Two of these carry the door of a pool robot. All positions are from the hinge pin's axis, with the door shut.

- Pin: 4 mm, held in two ears whose inner faces are 18.8 mm apart.
- Door seat: faces down, 2 mm below the axis. Two 2.9 mm screws, 48 and 61 mm behind it.
- A fixed cover reaches from above the pin to 32.5 mm behind it. At that edge it lies between 6 and 9.5 mm above the axis.
- The door must open by 100° without touching this edge on the way, and stop there.
- Free depth under the pin: 43 mm. The arm reaches it through a slot in the deck, which lies 12 to 15 mm below the axis. The slot is 18.6 mm wide and runs from 8 mm ahead of the pin to 42 mm behind it.
- An open door may be knocked with 20 N at its far edge, 212 mm from the pin. Two arms share it.
- Always wet, in chlorine or salt.
- 60,000 a year.

A straight arm would hit the cover's edge as soon as the door rose. That edge is about 34 mm from the pin, so I bend the arm round it: a leg goes down from the pin, and an arc of 36.2 mm inner radius comes up behind to the door. When the door opens, the arc passes round the edge with some 2 mm to spare. At 100° the leg meets the cover's underside, and that is the stop. The arc reaches 40.1 mm down, within the free depth.

Each arm takes 10 N of the knock. At the first screw hole the toe is 18 mm wide and 3.4 mm thick less its draft, and that gives 10 x 164 / 26 = 63 MPa. Glass-filled PBT bears this and hardly swells in water.

The corner under the toe, where the arc meets it, has a radius of 2 mm. The knock pulls it open with 10 x 172 / 32 = 54 MPa. In a sharp corner the peak would be about three times that, some 160 MPa, where this plastic breaks at about 130. The radius brings the peak down to about 80 MPa, and ends 6.5 mm ahead of the first screw's axis, clear of its head.

The arm is moulded with the parting along its middle, so both halves have draft. The two screw holes lie across the mould's opening direction, so a slide with two pins forms them. It is 18 mm wide, which leaves 0.4 mm beside each ear and 0.3 mm on each side in the deck's slot.

The model, in build123d:

```python
"""Hinge arm. A goose neck about the hinge pin, which swings the door clear of the fixed cover.

The part's origin is on the pin's axis, midway between the ears; y points to the rear and z up.
HINGE_Y, HINGE_Z, ARM_SEAT_Z and ARM_SCREW_YS are places on the robot; the code subtracts the pin's place from the others.
"""

import math
from build123d import *

X, Y, Z = Vector(1, 0, 0), Vector(0, 1, 0), Vector(0, 0, 1)
SIDES = (1, -1)  # the arm's two halves, either side of the parting


def tan(degrees):
    return math.tan(math.radians(degrees))


DRAFT = 0.6
CLEAR = {2.9: 3.2, 3.5: 3.9, 4.2: 4.6, 3: 3.4, 4: 4.5, 5: 5.5}
HINGE_Y = -30
HINGE_Z = 203
ARM_W = 18
ARM_R = 36.2
ARM_T = 3.9
HINGE_PIN = 4
ARM_ANGLE = 93
ARM_SEAT_Z = 201
ARM_SCREW_YS = (18, 31)
TOE_T = 3.4
TOE_R = 2  # in the corner under the toe, which a knock on the open door pulls open


def facing(point, way):
    """The plane at a point that looks along way."""
    way = Vector(way)
    return Plane(point, x_dir=Y if abs(way.X) > 0.9 else X, z_dir=way)


def rod(point, way, length, d, draft=DRAFT):
    """A boss or core pin: d across at point, narrowing along way."""
    if not draft:
        return Solid.make_cylinder(d / 2, length, facing(point, way))
    return Solid.make_cone(d / 2, d / 2 - length * tan(draft), length, facing(point, way))


def hole(point, way, length, d):
    return rod(point, way, length, d, 0)


def polygon(points):
    return Face(Wire.make_polygon([Vector(p) for p in points]))


def rounded(w, l, r=0):
    face = Face.make_rect(w, l)
    return face.fillet_2d(min(r, min(w, l) / 2 - 0.05), face.vertices()) if r else face


def pad(point, way, depth, w, l, r=0, draft=DRAFT):
    """A rib, block or pocket: w by l at point, narrowing along way."""
    face = rounded(w, l, r).moved(Location(facing(point, way)))
    return Solid.extrude_taper(face, Vector(way) * depth, draft) if draft else Solid.extrude(face, Vector(way) * depth)


seat, r0, r1, half, lean = ARM_SEAT_Z - HINGE_Z, ARM_R, ARM_R + ARM_T, ARM_W / 2, ARM_W / 2 * tan(1)
toe = ARM_SCREW_YS[1] - HINGE_Y + 5
band = polygon([(0, r0, 0), (half, r0 + lean, 0), (half, r1 - lean, 0), (0, r1, 0)])
with BuildPart() as arm:  # one half, which is mirrored once its corner is rounded
    revolve(band.rotate(Axis.X, -ARM_ANGLE), Axis.X, ARM_ANGLE - 5)
    add(pad((0, r1 / 2 + 0.1, 0), X, half, r1 + 0.2, ARM_T, draft=1).rotate(Axis.X, -ARM_ANGLE))
    add(rod((0, 0, 0), X, half, 9, 1))
    add(pad((0, (r0 + toe) / 2, seat - TOE_T / 2), X, half, toe - r0, TOE_T))
    fillet(arm.edges().sort_by_distance((half / 2, r1, seat - TOE_T))[0], TOE_R)
    mirror(about=Plane.YZ)
    add([rod((0, 0, 0), X * s, half, HINGE_PIN + 0.2, -0.55) for s in SIDES] + [hole((0, y - HINGE_Y, seat + 1), -Z, 6, CLEAR[2.9]) for y in ARM_SCREW_YS], mode=Mode.SUBTRACT)

result = arm.part
```
